Please draw the driven axle of a small push-along toy. x runs along it from the toy's centre plane, in mm.

A wheel hub is pressed on each end: blind bore 1.92, mouth at x = ±9.85, floor at ±13.7. The axle turns in two open plastic slots, 2.15 wide, one from x = 8.2 to 9.75 and one from x = -8.2 to -9.55. A nylon face gear with a 2.22 bore fills x = 5.58 to 8.15, its teeth toward the centre; it goes on from the +x end, before that hub, and its place along the axle sets the mesh. It carries up to 24 N mm.

Straight below the axle, a fixed upright pin of 1.5 mm at x = 3.83 ends 1.3 mm under the axle's centre line. Nothing may touch it. Up to 1,900 rpm, house dust, 200,000 a year.

The hubs and slots call for a 2 mm axle, 27.4 mm long, so that each end reaches the floor of its bore. Only the gear needs a thicker seat.

Its bore is 2.22 mm, so it slides freely over the 2 mm end and then presses onto a seat of 2.3 mm. A collar, 2.9 mm across, stops it at x = 5.58. The mesh is then set by the axle and not by how hard someone presses. The seat ends at 7.65 and runs down to 2 mm before the slot.

The seat has a fine straight knurl, 2.3 mm over its crests, because a smooth one would be too little for a nylon gear. 24 N mm is 21 N at the seat's radius of 1.15 mm. On 2.07 mm of seat, which is 15 mm², and with a friction of 0.2, the bore would have to keep up a pressure of 7 MPa, and nylon creeps down to about that. The knurl's 20 ridges bite 0.04 mm into the bore. On their flanks, 1.6 mm² in all, 21 N is 13 MPa, about a third of what moist nylon yields at. The flanks stand at 45°, so about 1.5 MPa keeps the bore down between the ridges, even without friction. Both ends have the same knurl from x = ±9.85 outward, but 2 mm over its crests, so that the gear's bore passes. In the slots the axle stays smooth.

The collar is only 0.6 mm long. It hangs lower than the top of the fixed pin, so it has to stay beside it, and it does by 0.4 mm. The plain axle passes 0.3 mm above the pin.

Collar and seat are both upset from wire by cold heading in C10C. Turning would cut most of a 3 mm bar away for one small collar. The knurls are rolled afterwards, on places headed about 0.05 mm thinner, since rolling lifts the crests. Both ends are chamfered for the hubs.

The part in build123d (millimetres):

```python
"""Drive axle, drawn along z: the brief's x is z here. The face gear passes clear over a hub's knurl, and is pressed on a larger one against a collar"""

import math
from build123d import *

SEAT = 0.1
AXLE_Y = 10
SHAFT_D = 2
AXLE_L = 27.4
SADDLE_X = (8.2, 9.75)
MODULE = 0.6
PINION_N = 9
LARGE_N = 26
PINION_SHIFT = 0.35
CROWN_TIP = 1.75
COMPOUND_X = math.sqrt((MODULE * ((LARGE_N + PINION_N) / 2 + PINION_SHIFT)) ** 2 - AXLE_Y**2)
CROWN_KNURL_D, CROWN_STOP, CROWN_BACK = 2.3, COMPOUND_X + CROWN_TIP, SADDLE_X[0] - SEAT / 2
COLLAR_D = 2.9
COLLAR_L = 0.6
HUB_NOSE_X = 9.85
KNURL_N, KNURL_DEPTH = 20, 0.1


def section(points, plane=Plane.XZ):
    """A closed outline; a third number on a point rounds that corner."""
    with BuildSketch(plane) as sketch:
        Polygon(*[p[:2] for p in points], align=None)
        for p in points:
            if len(p) > 2:
                fillet(sketch.vertices().sort_by_distance((p[0], p[1], 0))[0], p[2])
    return sketch.sketch


def axle_outline(driven):
    r, half, seat = SHAFT_D / 2, AXLE_L / 2, CROWN_KNURL_D / 2
    collar = [(r, CROWN_STOP - COLLAR_L), (COLLAR_D / 2, CROWN_STOP - COLLAR_L), (COLLAR_D / 2, CROWN_STOP)]
    knurl = [(seat, CROWN_STOP), (seat, CROWN_BACK - 0.5), (r, CROWN_BACK - 0.2)]
    return [(0, -half), (r - 0.2, -half), (r, 0.3 - half), *(collar + knurl if driven else []), (r, half - 0.3), (r - 0.2, half), (0, half)]


with BuildPart() as part:
    revolve(section(axle_outline(driven=True)), Axis.Z)
    # Straight knurls for the gear and both hubs: 90° grooves, whose crests keep the outline's diameters. The gear's stops just short of the collar
    side = KNURL_DEPTH * math.sqrt(2)
    for d, start, end in ((CROWN_KNURL_D, CROWN_STOP + 0.1, CROWN_BACK - 0.2), (SHAFT_D, HUB_NOSE_X, AXLE_L / 2), (SHAFT_D, -AXLE_L / 2, -HUB_NOSE_X)):
        with PolarLocations(d / 2, KNURL_N), Locations((0, 0, (start + end) / 2)):
            Box(side, side, end - start, rotation=(0, 0, 45), mode=Mode.SUBTRACT)

result = part.part
```
